The power carriage of a rail machine has a deck between two portals. Under the deck run four lengthwise bearers, and this note is about them.

The portals' faces stand 2560 mm apart and are 150 mm deep. The deck sheet, 5 mm steel, has its underside level with the portals' top and lies directly on the bearers. Two bearers run 600 mm from the centreline and two 1515 mm from it, where at most 60 mm is free further outward. Nothing may hang below the portals.

A generator, a cabinet and an oil tank weigh about 2.5 t together. Take the worst case as half of that, 12.5 kN, on the middle of one bearer. Rain and ore dust. Twelve a year.

12.5 kN at mid-span of 2.56 m bends a bearer with 8 kN m, taking its ends as free to turn. The portals give 150 mm of depth, and I use all of it, since depth is the cheapest stiffness.

A rectangular tube of 100 x 150 x 5 mm has a section modulus of about 96 cm³, so the stress is 83 MPa and the sag under 3 mm. S355 leaves ample reserve for jolts at rail joints. An open channel of the same depth would twist when a skid stands off its web; the closed tube does not.

The 100 mm width gives the thin deck sheet a broad seat to weld to, and reaches 50 mm beyond the outer bearer's line, inside the 60 allowed. The tube is sawn square to 2560 mm and welded between the portals, without holes.

CAD program (OpenSCAD, mm):

```openscad
// Stringer.

$fn = 96;

PORTALS = [0, 3290, 4350, 7390];
BEAM_W = 480;
STRINGER = [100, 150, 5];
STRINGER_LONG = PORTALS[3] - PORTALS[2] - BEAM_W;
eps = 1;

module rectangle_rounded(wide, high, r) {
    offset(r = r)
        square([wide - 2 * r, high - 2 * r], center = true);
}

// Rectangular tube along z, about its middle.
module hollow_section(size, long) {
    wide = size[0];
    high = size[1];
    wall = size[2];
    difference() {
        linear_extrude(height = long, center = true)
            rectangle_rounded(wide, high, 2 * wall);
        linear_extrude(height = long + 2 * eps, center = true)
            rectangle_rounded(wide - 2 * wall, high - 2 * wall, wall);
    }
}

hollow_section(STRINGER, STRINGER_LONG);
```
